A three-pole outdoor circuit breaker stands on two posts, 1480 mm apart and joined on top by a stiff beam. Please design the post.

All heights are from its lower end. There it meets a 470 mm square foot plate. At 1560 mm it meets the underside of a head plate, 240 mm along the beam and 380 mm across. Both plates are welded to the post before galvanising. Four M16 bolt ends, at 170 × 310 mm, come through the head plate and must stay clear.

Each post carries half of 1200 kg and half of the line pulls. There are six pulls, three at 3725 mm and three at 2751 mm, each of 750 N sideways in any direction and 500 N down.

A two-hole earth lug (14.5 mm holes, 44.45 mm apart, one above the other) goes at about 300 mm, with spanner room on both sides.

It stands in driving rain at −30 to +40 °C. We need 800 a year.

The post is a straight strut with bending at its foot, so a rolled I section in S235, sawn to 1560 mm, does the job. It is an IPE 200: 200 mm deep, with 100 × 8.5 mm flanges and a 5.6 mm web. The same outline with 11 mm flanges and a 7 mm web would be stronger, but is no standard rolled size in S235.

The deep side lies across the beam, where each post bends as a cantilever. Half of 3 × 750 N × (3.725 + 2.751 m) is 7.3 kN m, and 7.3 kN m / 194 cm³ = 38 MPa. Along the beam, posts and beam form a frame, so the weak axis is enough: 2.25 kN × 1.56 m / 2 / 28.5 cm³ = 62 MPa. Both are far below the 235 MPa at which the steel yields.

The section stays well inside the four bolt ends.

The earth lug sits on the web, which is flat and open on both sides, so bolt and nut can both be reached. Its two 14.5 mm holes are centred 300 mm up.

Hot-dip galvanising protects the post against the weather. The section is open along its sides, but the welded plates close its ends, and without holes air and zinc are caught in the corners between web, flange and plate. Four 13 mm holes through the web, two at each end, let them out. Each is just clear of the flange's root, with its edge 6 mm from the plate. They take only 4% off the deep section's strength, which brings its 38 MPa to 39.

The part in OpenSCAD (millimetres):

```openscad
// Leg.

$fn = 96;

leg_w = 100;
leg_l = 1560;
// IPE 200
leg_d = 200;
leg_web = 5.6;
leg_flange = 8.5;
leg_root = 12;
// NEMA two-hole earth pad
earth_pad_z = 300;
nema_pitch = 44.45;
nema_hole = 14.5;
// holes that let air and zinc out beside the welded plates; vent_z is from each end
vent_hole = 13;
vent_pitch = 145;
vent_z = 12.5;
eps = 0.1;

function across(width, middle = 0) = [middle - width / 2, middle + width / 2];

module i_section() {
    // out and back in, which rounds only the roots
    offset(r = -leg_root)
        offset(delta = leg_root) {
            square([leg_web, leg_d], center = true);
            for (y = across(leg_d - leg_flange))
                translate([0, y])
                    square([leg_w, leg_flange], center = true);
        }
}

difference() {
    linear_extrude(height = leg_l)
        i_section();

    for (z = across(nema_pitch, earth_pad_z))
        translate([0, 0, z])
            rotate([0, 90, 0])
                cylinder(d = nema_hole, h = leg_web + 2 * eps, center = true);

    for (y = across(vent_pitch), z = across(leg_l - 2 * vent_z, leg_l / 2))
        translate([0, y, z])
            rotate([0, 90, 0])
                cylinder(d = vent_hole, h = leg_web + 2 * eps, center = true);
}
```
